Ten of these a year stiffen the sides of a swimming robot's flexible body, one on each side, in water. Take the middle of the body's outer edge as datum; the edge is 90 mm long and the body's centre line lies 19.5 mm inward. The piece is glued on a springy film that has a window starting 6.5 mm inward, and the window must stay open. The film bends along a line 16.5 mm inward. On the centre line a glue bead 2 mm wide holds a float, and at least 2.5 mm of film beside the bead must stay free. A fin spar is glued under the front corner, 4.5 mm inward, and butts against the outer edge. A doubler 6.5 mm wide, 44 mm long and 0.4 mm thick is glued on top, along the outer edge and centred on the datum; it helps to stiffen the side beside the window. The body's bending puts 2.9 N mm through the piece; a water load at the fin's tip can by itself put 3.9 N mm there.

The side must be stiff while the middle bends, so the piece is a C: a rail 6.5 mm wide along the window, with a 4 mm bar at each end reaching inward. The bars keep the bend near the centre line. They stop 15.5 mm in, which leaves 3 mm of free film beside the float's bead.

Phenolic cloth laminate, 0.4 mm thick, is light and does not rust. If one bar took the whole 3.9 N mm, its stress would be 3.9/(4 × 0.4²/6) = 37 MPa, well within such a laminate.

It is routed from sheet, with 1 mm radii at all corners. Nothing differs between top and bottom, so the same blank turned over serves the other side.

The part in FreeCAD (millimetres):

```python
"""Frame half. A side rail with its two stubs of end bar. Origin: the middle of the rail's outer edge."""

import FreeCAD as App
import Part
from FreeCAD import Vector

BODY_LENGTH = 90
BODY_WIDTH = 39
RAIL_WIDTH = 6.5
BAR_WIDTH = 4
BAR_GAP = 8
CORNER_R = 1
FRAME_T = 0.4
SIDE_X = BODY_WIDTH / 2

depth = SIDE_X - BAR_GAP / 2
part = Part.makeBox(depth, BODY_LENGTH, FRAME_T, Vector(-depth, -BODY_LENGTH / 2, 0))
part = part.cut(
    Part.makeBox(
        depth,
        BODY_LENGTH - 2 * BAR_WIDTH,
        FRAME_T,
        Vector(-RAIL_WIDTH - depth, -BODY_LENGTH / 2 + BAR_WIDTH, 0),
    )
)
corners = [e for e in part.Edges if abs(e.CenterOfMass.z - FRAME_T / 2) < 1e-6]
part = part.makeFillet(CORNER_R, corners)

result = part
Part.show(result)
```
